A player's finger strikes this part of an arcade push button, which must slide 2.5 mm down a fixed cup and carry up to 100 N at the bottom of its stroke. Heights are from the panel's surface: the cup's bore is 25.0 mm at its floor, 16.5 below, and widens upward by 0.6 degrees a side to a rim 3.3 above; two opposite windows in its wall, 5.4 wide, have their upper edges 11.5 below and run down through the floor, and at right angles to them two 6 mm wide tabs, from 16 to 3.1 below, can bend 0.4 mm into the bore. A switch on the floor has its top 4 below and a sprung 4 mm stem that ends 5 above at rest and lifts with 0.6 N; 240,000 plungers are needed a year.

With only 0.6 N to lift it, the plunger must run freely and not tilt. Its skirt is 14 mm long and tapers as the bore does, so the play on the diameter is 0.25 mm along the whole skirt at rest, and 0.2 when pressed. I mould it in ABS in a polished tool.

At rest the skirt ends 14 mm below the panel, so it lands on the cup's floor after 2.5 mm. The landing face is about 35 mm², so 100 N gives 3 MPa there. The socket round the stem stops 0.3 mm short of the switch's body.

Slits free two legs, whose 4.6 mm wide hooks catch the windows' upper edges and set the rest height. Going in, a leg bends 0.65 mm over about 12 mm: 1.5 × 1.3 × 0.65 / 12² = 0.9 per cent strain, which ABS takes.

Two notches 7 mm wide clear the cup's tabs. The socket for the stem is 4.3 mm wide, so side loads go to the cup and not to the switch. The cap stands 3.7 mm above the rim, and 1.2 when pressed.

The part in FreeCAD (millimetres):

```python
"""Button plunger."""

from math import asin, cos, radians, sin, tan

import FreeCAD as App
import Part
from FreeCAD import Vector

DRAFT = 1
FINE_DRAFT = 0.6
STACK_PLAY = 0.3
BUTTON_D = 30
TRAVEL = 2.5
CAP_TOP = 6.5
CAP_UNDER = 5
CUP_FLOOR = -16.5
HOOK_Z = -11.5
SKIRT_Z = 0
TAB_W = 6
LEG_W = 4.6
CAP_PLAY = 0.25
SKIRT_END = CUP_FLOOR + TRAVEL
STEM_D = 4
SWITCH_TOP = -4


def pin(d, z, draft=DRAFT):
    """A round boss or hole, d across at z[0], which narrows by its draft down to z[1]."""
    h = z[0] - z[1]
    return Part.makeCone(
        d / 2, d / 2 - h * tan(radians(draft)), h, Vector(0, 0, z[0]), Vector(0, 0, -1)
    )


def plunger_radius(d, z):
    """The skirt tapers as the housing's bore does; above it the cap narrows again."""
    return (d - 5 - CAP_PLAY) / 2 + (SKIRT_Z - CUP_FLOOR - abs(z - SKIRT_Z)) * tan(radians(FINE_DRAFT))


def slot(w):
    """A slot along Y through the skirt, w wide at the skirt's end, which narrows upwards."""
    low = w / 2
    high = low - (SKIRT_Z - SKIRT_END) * tan(radians(FINE_DRAFT))
    profile = Part.makePolygon([
        Vector(-low, -BUTTON_D, SKIRT_END),
        Vector(low, -BUTTON_D, SKIRT_END),
        Vector(high, -BUTTON_D, SKIRT_Z),
        Vector(-high, -BUTTON_D, SKIRT_Z),
        Vector(-low, -BUTTON_D, SKIRT_END),
    ])
    return Part.Face(profile).extrude(Vector(0, 2 * BUTTON_D, 0))


d = BUTTON_D

end = SKIRT_END
foot, r, top = (plunger_radius(d, z) for z in (end, SKIRT_Z, CAP_TOP))

hook_profile = Part.makePolygon([
    Vector(foot - 0.5, 0, end),
    Vector(foot - 0.3, 0, end),
    Vector(foot + 0.8, 0, HOOK_Z - 0.5),
    Vector(foot + 0.8, 0, HOOK_Z),
    Vector(foot - 0.5, 0, HOOK_Z),
    Vector(foot - 0.5, 0, end),
])
hooks = (
    Part.Face(hook_profile)
    .revolve(Vector(0, 0, 0), Vector(0, 0, 1), 360)
    .common(Part.makeBox(LEG_W, 2 * d, -end, Vector(-LEG_W / 2, -d, end)))
)

# the domed top is level at the axis
dome_rise = 0.5
dome_r = (top**2 + dome_rise**2) / (2 * dome_rise)
half_angle = asin(top / dome_r) / 2
dome_mid = Vector(dome_r * sin(half_angle), 0, CAP_TOP + dome_rise - dome_r * (1 - cos(half_angle)))
dome_top = Vector(0, 0, CAP_TOP + dome_rise)

points = [
    Vector(0, 0, CAP_UNDER),
    Vector(foot - 1.3, 0, CAP_UNDER),
    Vector(foot - 1.1, 0, end),
    Vector(foot - 0.3, 0, end),
    Vector(foot, 0, end + 0.6),
    Vector(r, 0, SKIRT_Z),
    Vector(top, 0, CAP_TOP),
]
profile = Part.Wire(
    Part.makePolygon(points).Edges
    + [
        Part.Arc(points[-1], dome_mid, dome_top).toShape(),
        Part.LineSegment(dome_top, points[0]).toShape(),
    ]
)
p = Part.Face(profile).revolve(Vector(0, 0, 0), Vector(0, 0, 1), 360)
rim = [e for e in p.Edges if all(abs(v.Z - CAP_TOP) < 1e-5 for v in e.Vertexes)]
p = p.makeFillet(0.8, rim)

# slits free the two hooked legs, and notches clear the housing's tabs
for side in (-1, 1):
    p = p.cut(slot(1.6).translated(Vector(side * (LEG_W / 2 + 0.85), 0, 0)))
notches = slot(TAB_W + 1).rotated(Vector(0, 0, 0), Vector(0, 0, 1), 90)
p = p.cut(notches).fuse(hooks)

p = p.fuse(pin(STEM_D + 2.6, (CAP_UNDER, SWITCH_TOP + TRAVEL + 0.3)))
p = p.cut(pin(STEM_D + STACK_PLAY, (CAP_UNDER, SWITCH_TOP), -FINE_DRAFT))  # loose on the stem, so that the housing takes side loads

result = p.removeSplitter()
Part.show(result)
```
